- Connects a growth chamber to the flange of its main pump, a 1,500 l/s cryopump. The passage should be as wide as the joints allow.
- Datum: the chamber's upright axis. The tube lies level and points straight at it.
- Outer end: a flange socket of 200.1 mm bore, whose floor is 284 mm from the axis. Beyond that floor the flange's own bore is 194 mm.
- Inner end: a 200.1 mm hole in the shell. The shell is 304L, 370 mm across with a 4 mm wall. The joint must leave no crevice open to the vacuum.
- Inside the shell hangs a cold shroud, 165 mm in radius, which is lifted out upward. At its foot, feelers 6 mm wide reach out to 180.5 mm; the nearest two stand 36° and 37° to either side of the tube's axis. Nothing may touch it.
- Loads: 1 bar from outside; valve and pump of 38 kg, with their centre of mass about 500 mm from the axis.
- Ultra-high vacuum inside, bake at 150 °C.
- Yearly need: 10.

A square-cut tube will not do here. To close the hole at its sides it would have to reach to 151 mm from the axis, and above and below it would then run into the shroud at 165 mm. So the inner end is coped to a radius of 180 mm. That leaves it 1 mm proud of the shell's bore, as metal for a weld from inside to melt. The shroud's feelers pass 4 mm to the side of it. The tube is 104 mm long at top and bottom, and about 134 mm at the sides.

The outside is 200 mm, to enter both holes. A 3 mm wall leaves a 194 mm passage, as wide as the flange's own bore. As a long tube it would buckle at 2E/(1 − ν²) × (3/200)³, about 15 bar. By the same sum 1 mm gives 0.55 bar, less than the air outside.

The hanging pump adds little: 38 × 9.81 × 0.315 = 117 N m, or 1.3 MPa.

Stock 304L tube, sawn and coped, matches the shell for welding, and electropolishing leaves less surface to hold gas. Such tube can be 1 mm over or under its 200 mm, and the holes leave it only 0.1 mm. So a year's tubes are cut from one length and pressed round, and the flange sockets and shell holes are bored 0.1 mm over its measured size.

CAD program (CadQuery, mm):

```python
"""Pump port tube."""

import cadquery as cq

TUBE, BORE = 200, 194
TUBE_SEAT = 6  # a tube ends this far behind its flange's face
SHELL_R = 185
WALL = 4
FACE = 290
COPE_R = SHELL_R - WALL - 1


def ring(outer, inner, length):
    """A plain ring or tube, along z from 0."""
    return cq.Workplane("XY").circle(outer / 2).circle(inner / 2).extrude(length)


def coped_tube(outer, inner, face):
    """A wide tube whose inner end follows the shell's bore.
    Its outer end lies on z = 0; the chamber's upright axis runs along x, at z = reach."""
    reach = face - TUBE_SEAT
    along_x = cq.Plane(origin=(0, 0, reach), xDir=(0, 0, -1), normal=(1, 0, 0))
    shell_bore = cq.Workplane(along_x).circle(COPE_R).extrude(SHELL_R, both=True)
    return ring(outer, inner, reach).cut(shell_bore)


def make_pump_port_tube():
    return coped_tube(TUBE, BORE, FACE)


result = make_pump_port_tube()
```
